- Shows maker, type, year, capacity, mass and battery voltage on an indoor industrial truck, for the truck's whole life.
- Sits on the flat upper side wall of an ABS cover, 4 mm thick, white.
- Free flat area there: 125 mm long and 174 mm high, bounded by rounded edges, a cut-out and vents.
- No further holes in the cover: it encloses the truck's electrics.
- Wiped with cleaners; hands and sleeves brush past.
- Must be readable while standing beside the truck.

The text should be large, so the plate uses the length of the free area: at 114 x 66 mm it leaves 11 mm of that length free.

Since the cover may not be drilled, the plate is glued. That favours a thin, light sheet: 0.8 mm of aluminium 5052 weighs 114 x 66 x 0.8 mm³ x 2.7 g/cm³ = 16 g and lies flat on the wall. Text engraved in the metal stands up to cleaners and rubbing better than a printed film.

Corners are rounded to 3 mm, because sharp ones catch sleeves and are where a glued plate starts to lift. It is laser-cut and tumbled to take the burr off its edge, then engraved; the text isn't drawn. It has no bends or holes.

The part in FreeCAD (millimetres):

```python
"""Rating plate."""

import FreeCAD as App
import Part
from FreeCAD import Vector

RATING = (114, 66, 0.8)


def pad(w, h, r, z0, z1):
    """Rounded rectangle from z0 up to z1."""
    box = Part.makeBox(w, h, z1 - z0, Vector(-w / 2, -h / 2, z0))
    corners = [e for e in box.Edges if e.BoundBox.ZLength > (z1 - z0) / 2]
    return box.makeFillet(r, corners)


def make_rating_plate():
    return pad(*RATING[:2], 3, 0, RATING[2])


result = make_rating_plate()
Part.show(result)
```
